An electric actuator lifts a snow plow by pulling on a steel push deck. It needs a pair of lugs on the deck, one each side of its rod; design the lug. Quantity: 20 a year.

The rod's end is 20 mm across. Its pin is a shoulder bolt, 6 mm in diameter with a 32 mm shoulder, which must pass through both lugs. The pin's axis lies 57 mm above the deck's top face.

Through the stroke, the pull swings from square to the deck to 30 degrees towards the rear. At peak the actuator gives 2,200 N, so count on 1,100 N for each lug. When fully retracted, its body, 32 mm wide, comes down to 11 mm above the pin's axis, right over the lugs. Under it stand four screw heads, 4.8 mm across and 1.7 mm high, centred 11.2 mm ahead of and behind the rod's axis and 11.2 mm to each side.

The deck is S355, welded and powder coated, and works in snow and salt.

Each lug carries 1,100 N at 57 mm above the deck, leaning up to 30 degrees to the rear. I cut it from 5 mm S355 by laser, to weld to the deck and be coated with it. With the pair 21 mm apart inside, two lugs of 5 mm take 31 mm of the 32 mm shoulder, so the bolt cannot clamp them onto the rod.

The base is 50 mm long: 16 mm ahead of the pin and 34 mm behind it. The slanting pull tips the lug rearward, and its line meets the deck 33 mm ahead of the pin, so the long side would serve better ahead: 23 N m at the base instead of 40. As drawn, the base takes about 40 N m / (5 × 50² / 6) = 19 MPa in bending, which is little for S355, so the shape can stay.

The top ends 9 mm above the pin, with rounded corners. The retracted actuator comes to 11 mm, so 2 mm stays free. Its screw heads come to 9.3 mm, but over the rounded corners, which leave them 2.3 mm; a square top would not. Above the 6.3 mm hole 5.85 mm of metal is left; 1,100 / (2 × 5.85 × 5) = 19 MPa in shear.

CAD program (build123d, mm):

```python
"""Rod lug, seen from the side: x runs to the rear and y up from the pivot of the push frame's arms.

The deck's top face is at y = -22 and the pin's axis at (-141, 35); the plate's thickness runs along z.
"""

from build123d import *

PLATE = 5
PIN_HOLE = 6.3
ARM_HEIGHT = 32
ARM_DROP = 6
ROD_PIN = (-141, 35)
PUSH_DECK_TOP = -ARM_DROP - ARM_HEIGHT / 2


def outline(*corners):
    """A sketch through corners (x, y) or (x, y, radius)."""
    points = [c[:2] for c in corners]
    area = sum(a[0] * b[1] - a[1] * b[0] for a, b in zip(points, points[1:] + points[:1]))
    with BuildSketch() as sketch:
        Polygon(*(points if area > 0 else points[::-1]), align=None)
        for x, y, radius in (c for c in corners if len(c) == 3):
            fillet(sketch.vertices().sort_by_distance((x, y, 0))[0], radius)
    return sketch.sketch


def holes(places, d):
    with Locations(*places):
        Circle(d / 2, mode=Mode.SUBTRACT)


x, z = ROD_PIN
with BuildPart() as lug:
    with BuildSketch():
        add(outline((x - 16, PUSH_DECK_TOP), (x + 34, PUSH_DECK_TOP), (x + 9, z + 9, 9), (x - 10, z + 9, 9)))
        holes([ROD_PIN], PIN_HOLE)
    extrude(amount=PLATE)

result = lug.part
```
